The battery of an underwater vehicle lives in a pressure-tight barrel, 190 mm long between the shoulders of its two end closures, at 1.5 MPa outside. From either end, each closure brings a 116.5 mm spigot with two 2 mm O-rings within the first 9.2 mm, and an M116 x 1 thread from 13.7 to 20 mm. Inside goes a cell pack of 113.4 mm diameter, which must not turn; it has a notch 4.6 mm wide at the top, down to 54.6 mm radius, and sheds about 54 W through the wall, by soft heat pads round the cells that stand out to 114.8 mm diameter until the wall squeezes them. Outside, the barrel slides through a guide of 120.8 mm with a slot below, 11.4 mm wide and reaching 63.8 mm from the axis, which must keep it upright. Make 1,500 a year.

The guide slot wants a keel outside and the pack wants a key inside, both along the whole length. An extruded section gives both at once; plain tube would need them joined on. Aluminium also passes the cells' heat to the water.

The outside is 120 mm and the wall 3.1 mm. The hoop stress is 1.5 × 60 / 3.1 = 29 MPa. Collapse matters more: even an endless tube of this wall holds to about 69,000 / 3.56 × (3.1/58.5)³ = 2.9 MPa, nearly twice the load.

The keel is 11 mm wide and reaches 63.5 mm from the axis. The key is 4 mm wide.

After sawing, both ends are bored to 116.6 mm for the seals, with a lead-in for the O-rings, and threaded. Behind each thread a relief leaves 1.8 mm of wall, at 50 MPa. A cone then leads the pack in. Nine shallow slots in the keel stop short of the pressure wall.

CAD program (CadQuery, mm):

```python
"""Battery tube, drawn along Z with Y up; its ends lie at Z = -184 and Z = 6."""

import cadquery as cq

HULL_R = 60
TUBE_ENDS = (-184, 6)
TUBE_LENGTH = TUBE_ENDS[1] - TUBE_ENDS[0]
TUBE_BORE_R = 56.9
CAP_THREAD = 116
CAP_SEAL_R = 58.3
KEY_W, KEY_R = 4, 54.9  # the rib inside the tube keeps the cells' heavy side at the keel
KEEL_W, KEEL_R, KEEL_SLOT, KEEL_PITCH = 11, 63.5, (12, 4), 19

CAP_R = CAP_THREAD / 2
TUBE_MOUTH = [(CAP_SEAL_R + 0.5, 0), (CAP_SEAL_R, 1.4), (CAP_SEAL_R, 12.5), (CAP_R, 12.5), (CAP_R, 20.5), (CAP_R + 0.2, 20.5), (CAP_R + 0.2, 23.5),
              (CAP_R - 0.5, 23.5), (KEY_R - 0.5, 28.7)]  # the cone leads the pack's heat pads in
BATTERY_TUBE = [(r, TUBE_ENDS[0] + s) for r, s in TUBE_MOUTH] + [(r, TUBE_ENDS[1] - s) for r, s in TUBE_MOUTH[::-1]]
KEEL_SLOTS = [sum(TUBE_ENDS) / 2 + k * KEEL_PITCH for k in range(-4, 5)]
KEEL_SLOT_FLOOR = HULL_R + 1


def tube_outline():
    """The extruded section, with the keel that guides the battery in."""
    keel = (
        cq.Workplane("XY", origin=(0, -KEEL_R, TUBE_ENDS[0]))
        .box(KEEL_W, KEEL_R - HULL_R + 1, TUBE_LENGTH, centered=(True, False, False))
        .faces("<Y").edges("|Z").fillet(1)
    )
    return cq.Workplane("XY", origin=(0, 0, TUBE_ENDS[0])).circle(HULL_R).extrude(TUBE_LENGTH).union(keel)


def tube_bore():
    """The extruded bore, with its key."""
    key = (
        cq.Workplane("XY", origin=(0, KEY_R, TUBE_ENDS[0]))
        .box(KEY_W, HULL_R - KEY_R - 1, TUBE_LENGTH, centered=(True, False, False))
        .edges("|Z").fillet(0.6)
    )
    return cq.Workplane("XY", origin=(0, 0, TUBE_ENDS[0])).circle(TUBE_BORE_R).extrude(TUBE_LENGTH).cut(key)


mouths = (
    cq.Workplane("XZ")
    .polyline([(0, TUBE_ENDS[0])] + BATTERY_TUBE + [(0, TUBE_ENDS[1])])
    .close()
    .revolve(360, (0, 0, 0), (0, 1, 0))
)
slots = (
    cq.Workplane("XZ", origin=(0, -KEEL_SLOT_FLOOR, 0))
    .pushPoints([(0, z) for z in KEEL_SLOTS])
    .slot2D(*KEEL_SLOT, angle=90)
    .extrude(5)
)

result = tube_outline().cut(tube_bore()).cut(mouths).cut(slots)
```
